- Holds an inductive switch upright beside a track's beam, so that it sees the carriage's brackets pass overhead.
- Datum: the beam's vertical side at x = 0; z from the floor.
- Fixing: two M5 threads in the beam, 22 mm apart along it, at z = 102.
- Switch: thread M18 x 1, 65 mm long, its lower 12 mm an M12 connector, two nuts 24 mm across flats and 4 mm thick. It senses steel at up to 8 mm.
- Brackets: undersides at z = 170, passing from x = 45 to 153. The switch stands at x = 65.
- A cable plug needs 32 mm below the switch.
- Only the switch's 45 g to carry, but starts and stops shake the beam.
- Three per track, 180 a year.

The switch must stand 65 mm out from the beam and keep a steady gap of about 5 mm. A plain angle does that: S235 sheet, 5 mm thick, laser-cut, folded once and zinc-plated. At that thickness a 45 g switch will not make it swing, and no rib is needed.

The back is 42 mm high, with two 5.5 mm holes 28 mm below the top. The shelf therefore lies at z = 130, where the switch's thread has room for a nut on each side. The nuts set the gap.

The shelf is 40 mm wide and ends 20 mm beyond the switch's axis, so the 24 mm nuts bear fully. The 18.5 mm hole passes the thread with 0.5 mm to spare.

The model, in OpenSCAD:

```openscad
// Switch holder. Its back lies on the beam at x = 0 and its shelf runs toward -x; z = 0 is the shelf's top, 130 above the floor.

$fn = 96;

SIDES = [1, -1];  // the two screw holes lie either side of the middle
CLEAR_5 = 5.5;  // clearance hole, ISO 273 medium
TUBE_OUT = 245;
SWITCH_X = 310;
SWITCH_D = 18;
HOLDER_HOLE = SWITCH_D + 0.5;
HOLDER_T = 5;
HOLDER_W = 40;
HOLDER_DROP = 42;
HOLDER_TIP = 20;
HOLDER_SCREW = 28;
HOLDER_PITCH = 22;
eps = 0.1;

// Points on an arc of radius r about c, from angle a to angle b.
function arc(c, r, a, b, n = $fn / 4) =
    [for (i = [0:n]) let (w = a + (b - a) * i / n) c + r * [cos(w), sin(w)]];

// The section of a sheet of thickness t that is folded at the origin:
// one leg goes down by drop, the other runs toward -x by reach.
module folded(drop, reach, t) {
    bend = [-2 * t, -2 * t];
    polygon(concat(
        [[0, -drop]],
        arc(bend, 2 * t, 0, 90),
        [[-reach, 0], [-reach, -t]],
        arc(bend, t, 90, 0),
        [[-t, -drop]]
    ));
}

// A hole that goes down from z = 0 through a sheet of thickness t.
module hole(d, t) {
    translate([0, 0, -t - eps])
        cylinder(d = d, h = t + 2 * eps);
}

difference() {
    rotate([90, 0, 0])
        linear_extrude(height = HOLDER_W, center = true)
            folded(HOLDER_DROP, SWITCH_X + HOLDER_TIP - TUBE_OUT, HOLDER_T);

    for (s = SIDES)
        translate([0, s * HOLDER_PITCH / 2, -HOLDER_SCREW])
            rotate([0, 90, 0])
                hole(CLEAR_5, HOLDER_T);

    translate([TUBE_OUT - SWITCH_X, 0, 0])
        hole(HOLDER_HOLE, HOLDER_T);
}
```
